- Purpose: carry one of the two ball bearings on which a drone's camera tilts, and line the opening in the cheek beside it.
- Datum: x outward from the drone's middle, y toward the tail, z up. Tilt axis at y -139, z 29.
- Bearing: 5 x 8 x 2.5 mm, from x 17.4 to 19.9. The shaft's shoulder bears on its inner ring from the camera's side.
- A lead passes through the bearing and on outward, with a plug 3.5 x 1.6 in section.
- Cheek: opening from z 21.75 up, out to x 23.65, back to y -133.95, open at the front. Its front face runs from y -147.2 at z 21.8 to y -151.6 at z 34.8. A groove from x 22.3 to 23.7 reaches down to a floor at z 18.5.
- A roof closes the top at z 34.9.
- Load: a 25 g camera, and knocks. Outdoors, dusty.
- Yearly need: 2,000.

A bearing seat in a thin cheek wall would follow every error of that wall, so the seat gets a small block of its own. Acetal takes a press fit well: the bore is 7.91 for an 8 mm bearing, a strain of 1.1%.

The bearing goes in from the camera's side and stops on a step at x 19.9, where the bore narrows to 7 mm. The shaft's shoulder keeps it there, so no ring or glue is needed. The 7 mm hole runs on through the back and lets the lead's plug pass.

The rest is a liner 0.9 mm thick with a 1.2 mm back, open to the front and to the camera. The bearing's boss has 1 mm of wall and runs into the liner's top, rear and back, which brace it. A foot, as thick as the back, drops into the cheek's groove. The roof holds the block down with 0.1 mm of play. Liner and boss taper slightly along x, for the mould. One face tapers the other way: the underside of the liner's floor, which the foot shuts off from the mould's outer half. Tapered like the liner's other outer faces, it would rise 0.06 mm from the camera's side to the foot, and the inner half would drag on it as it draws. So it falls toward the foot, from z 21.87 to 21.81, and the floor thickens from 0.83 mm at the camera's side to 0.96 at the foot.

CAD program (CadQuery, mm):

```python
"""Left pivot block."""

import cadquery as cq

WALL = 1.0
RIB = 0.9
CEILING_Z = 37
CHEEK_X = (16.7, 34.4)
CHEEK_Z = 17.5
CHEEK_FOOT_Y = -145.7
CHEEK_BROW_Y = -152.3
RECESS_X, RECESS_Z = 23.6, (21.8, 34.8)
PIVOT_Y = -139
PIVOT_Z = 29
TRUNNION_X = (13, 15, 17.4)  # inner end, end of the flats, bearing shoulder
PIVOT_BEARING = (5, 8, 2.5)  # MR85
BLOCK_HALF = 5


def cheek_face_y(z):
    return CHEEK_FOOT_Y + (CHEEK_BROW_Y - CHEEK_FOOT_Y) * (z - CHEEK_Z) / (CEILING_Z - CHEEK_Z)


def loft_across(x0, x1, outline0, outline1):
    """Ruled loft between two (y, z) outlines, at x0 and x1."""
    return (
        cq.Workplane("YZ", origin=(x0, 0, 0))
        .polyline(outline0).close()
        .workplane(offset=x1 - x0)
        .polyline(outline1).close()
        .loft(ruled=True)
    )


def block(x0, x1, y0, y1, z0, z1):
    return cq.Workplane("XY", origin=(x0, y0, z0)).box(x1 - x0, y1 - y0, z1 - z0, centered=False)


def recess_section(inset, front=0.0, floor=None):
    """The pivot block's outline across the cheek; floor is the lower edge's inset, where it differs."""
    z0, z1, rear = RECESS_Z[0] + (inset if floor is None else floor), RECESS_Z[1] - inset, PIVOT_Y + BLOCK_HALF - inset
    return [(cheek_face_y(z0) - front, z0), (rear, z0), (rear, z1), (cheek_face_y(z1) - front, z1)]


def lip_section(g):
    y = cheek_face_y(RECESS_Z[0])
    z0, z1 = RECESS_Z[0] + 0.07 - g, RECESS_Z[0] + RIB + g
    return [(y - 0.9 + g, z0), (y + 0.5, z0), (y + 0.5, z1), (y - 0.9 + g, z1)]


def seat_section(half):
    return [
        (PIVOT_Y + dy, PIVOT_Z + dz)
        for dy, dz in (
            (-half, 2 - half),
            (2 - half, -half),
            (BLOCK_HALF - 0.5, -half),
            (BLOCK_HALF - 0.5, BLOCK_HALF + 0.3),
            (-half, BLOCK_HALF + 0.3),
        )
    ]


def make_pivot_block_left():
    """Lines the cheek's recess and carries a tilt bearing, which the trunnion's shoulder keeps in its seat."""
    x0, back = CHEEK_X[0] + 0.2, RECESS_X - 1.2
    seat, (_, bearing_d, bearing_width) = TRUNNION_X[2], PIVOT_BEARING

    # The underside of floor and lip falls toward the foot, since the mould's inner half forms it
    liner = loft_across(x0, RECESS_X, recess_section(0, floor=0.07), recess_section(0.07, floor=0))
    liner = liner.cut(loft_across(x0, back, recess_section(RIB, 1), recess_section(RIB + 0.07, 1)))
    liner = liner.union(loft_across(x0, RECESS_X, lip_section(0), lip_section(0.07)))
    liner = liner.union(
        block(back, RECESS_X, CHEEK_FOOT_Y + 0.8, PIVOT_Y + BLOCK_HALF - 0.1, CHEEK_Z + WALL + 0.2, RECESS_Z[0] + 0.3)
    )
    seat_half = bearing_d / 2 + WALL
    liner = liner.union(loft_across(x0, back + 0.3, seat_section(seat_half), seat_section(seat_half + 0.07)))

    # The bearing's seat with its lead-in, and the smaller bore behind it
    seat_r, bore_r, lead_in = (bearing_d - 0.09) / 2, (bearing_d - 1) / 2, 0.3
    bore = (
        cq.Workplane("XY", origin=(0, PIVOT_Y, PIVOT_Z))
        .polyline([
            (x0, 0),
            (x0, seat_r + lead_in),
            (x0 + lead_in, seat_r),
            (seat + bearing_width, seat_r),
            (seat + bearing_width, bore_r),
            (RECESS_X, bore_r),
            (RECESS_X, 0),
        ])
        .close()
        .revolve(360, (0, 0, 0), (1, 0, 0))
    )
    return liner.cut(bore)


result = make_pivot_block_left()
```
